A robot's upper arm needs a hollow member between two end fittings whose shoulders stand 225.4 mm apart. From each shoulder a spigot 79.7 mm across reaches 16 mm inwards and will be bonded in. A 3 mm pin, 10 mm from the shoulder, stands 1.25 mm out of each spigot and must set the two fittings in line, because the joint axes at both ends have to be parallel. The outside of the fittings will be turned to match yours. Bending and twisting each reach 150 N m, and neither should turn one end against the other by more than 0.1°. Wires run inside; the arm works indoors among people. We build 6,000 a year.

Stiffness decides this piece, so I put the metal far out: a round tube 86 mm outside and 80 mm inside. In 6061-T6, 150 N m bends it by 150,000×225.4/(69,000×674,500) = 0.0007 rad, or 0.04°, and twists it by about 0.06°. Bending stress is only about 10 MPa.

The 80 mm bore leaves 0.15 mm of adhesive all round the spigots. Over a 16 mm lap, the twisting load shears the bond by about 1 MPa.

Both pins share one straight keyway, 3.03 mm wide and 1.2 mm deep, along the whole bore. One broaching pass makes it, and the two ends can't be clocked differently. It leaves 1.8 mm of wall. Drawn tube needs only turning to length before that, then anodising; no casting tool is needed.

The model, in OpenSCAD:

```openscad
// Upper tube.

$fn = 192;

UPPER_ARM = 425;
SHOULDER_OFFSET = 137.8;
SLIP = 0.015;

LARGE_PORT_R = 57.5;
LARGE_SEAM = 66;
LARGE_PORT = SHOULDER_OFFSET - LARGE_SEAM;
UPPER_R = 43;
FLARE_R = LARGE_PORT_R;
FLARE_RIM = 9;
FLARE_SLOPE = 45;
FLARE_NECK = 4.5;
UPPER_BORE_R = 40;
KEY_D = 3;
KEYWAY = 1.2;
UPPER_SPAN = UPPER_ARM - 2 * LARGE_PORT;

function flare_length(r) = FLARE_RIM + (FLARE_R - r) / tan(FLARE_SLOPE) + FLARE_NECK;

UPPER_TUBE_L = UPPER_SPAN - 2 * flare_length(UPPER_R);

module tube(bore, r, length) {
    linear_extrude(length)
        difference() {
            circle(r);
            circle(bore);
            translate([bore, 0])
                square([2 * KEYWAY, KEY_D + 2 * SLIP], center = true);
        }
}

tube(UPPER_BORE_R, UPPER_R, UPPER_TUBE_L);
```
